A seeder picks up seed with thin blunt needles that staff replace by hand. This small piece joins one needle to its air line.

- It seats against the underside of a 2 mm ledge, through which the 8 mm long M5 stud of a tube fitting comes down. The stud is coated with sealant.
- The needle has a Luer hub (6 % taper, ISO 80369-7). The hub is 11 mm long, with 6 mm of tube beyond it, and slides 7 mm onto its mate.
- The needle's tip must lie 29 mm below the ledge's underside.
- Neighbours stand at 26 mm pitch.
- It passes vacuum and short puffs of air at up to 5.5 bar without leaking.
- It must be held against turning while the fitting is tightened.
- Damp air; 1,200 a year.

The length follows from the needle. Hub and tube measure 17 mm, of which 7 mm overlap the cone, so the nozzle must be 29 - 17 + 7 = 19 mm long.

I turn it from 11 mm hexagon brass bar. Brass cuts cleanly to a smooth taper and doesn't rust, and the hexagon takes a spanner while the fitting is tightened. At 12.7 mm across corners it leaves 13 mm to the next nozzle.

From the top comes an M5 thread 7.5 mm deep, for the 6 mm of stud that passes the ledge. The sealant on the stud makes this thread airtight. From the other end the Luer cone is turned, 8 mm long and 4 mm at its tip, growing by 6 % to 4.48 mm. The needle's hub locks on it by a push and comes off with a twist. A 2 mm bore joins the two ends and leaves 1 mm of wall at the tip.

The part in FreeCAD (millimetres):

```python
"""Nozzle, drawn upside down: z = 0 is the face that seats against the ledge, and z runs from there down to the tip."""

import math
import FreeCAD as App
import Part
from FreeCAD import Vector

NOZZLE_AF, NOZZLE_HEX, NOZZLE_NECK, NOZZLE_BORE = 11, 9, 11, 2
LUER_TIP = 4
LUER_LENGTH = 8
LUER_TAPER = 0.06
UP = Vector(0, 0, 1)
DOWN = -UP
G18, G14 = 9.73, 13.16  # pipe threads G1/8 and G1/4
PITCH = {3: 0.5, 4: 0.7, 5: 0.8, 6: 1, 8: 1.25, 12: 1.75, 22: 1.5, 30: 1.5, G18: 0.907, G14: 1.337}
TAP_DRILL = {3: 2.5, 4: 3.3, 5: 4.2, 6: 5, 8: 6.8, G14: 11.8}
POINT = 0.3  # length of a drill's point, in diameters


def bore(at, along, d, depth):
    """A drilled hole with its point."""
    return [
        Part.makeCylinder(d / 2, depth, at, along),
        Part.makeCone(d / 2, 0, POINT * d, at + along * depth, along),
    ]


def tapped(at, along, size, depth):
    """A thread of that depth, drilled two pitches deeper."""
    thread = Part.makeCylinder(size / 2, depth, at, along)
    return [thread] + bore(at, along, TAP_DRILL[size], depth + 2 * PITCH[size])


def half_section(outside):
    """What is revolved about z to give a round piece."""
    points = outside + [(0, outside[-1][1]), (0, outside[0][1]), outside[0]]
    return Part.Face(Part.makePolygon([Vector(x, 0, z) for x, z in points]))


NOZZLE_CORNER, NOZZLE_LENGTH = NOZZLE_AF / math.sqrt(3), NOZZLE_NECK + LUER_LENGTH
NOZZLE_OUTSIDE = [
    (NOZZLE_AF / 2 - 0.2, 0),
    (NOZZLE_CORNER + 0.1, 0.7),
    (NOZZLE_CORNER + 0.1, NOZZLE_HEX - 1.7),
    ((LUER_TIP + LUER_TAPER * LUER_LENGTH) / 2, NOZZLE_NECK),
    (LUER_TIP / 2, NOZZLE_LENGTH),
]
NOZZLE_HOLES = tapped(Vector(0, 0, 0), UP, 5, 7.5) + bore(Vector(0, 0, NOZZLE_LENGTH), DOWN, NOZZLE_BORE, NOZZLE_NECK)

corners = [
    Vector(NOZZLE_CORNER * math.cos(math.radians(a)), NOZZLE_CORNER * math.sin(math.radians(a)), 0)
    for a in range(0, 360, 60)
]
hexagon = Part.Face(Part.makePolygon(corners + [corners[0]]))
nozzle = hexagon.extrude(UP * NOZZLE_LENGTH)
nozzle = nozzle.common(half_section(NOZZLE_OUTSIDE).revolve(Vector(0, 0, 0), UP, 360))
for hole in NOZZLE_HOLES:
    nozzle = nozzle.cut(hole)

result = nozzle.removeSplitter()
Part.show(result)
```
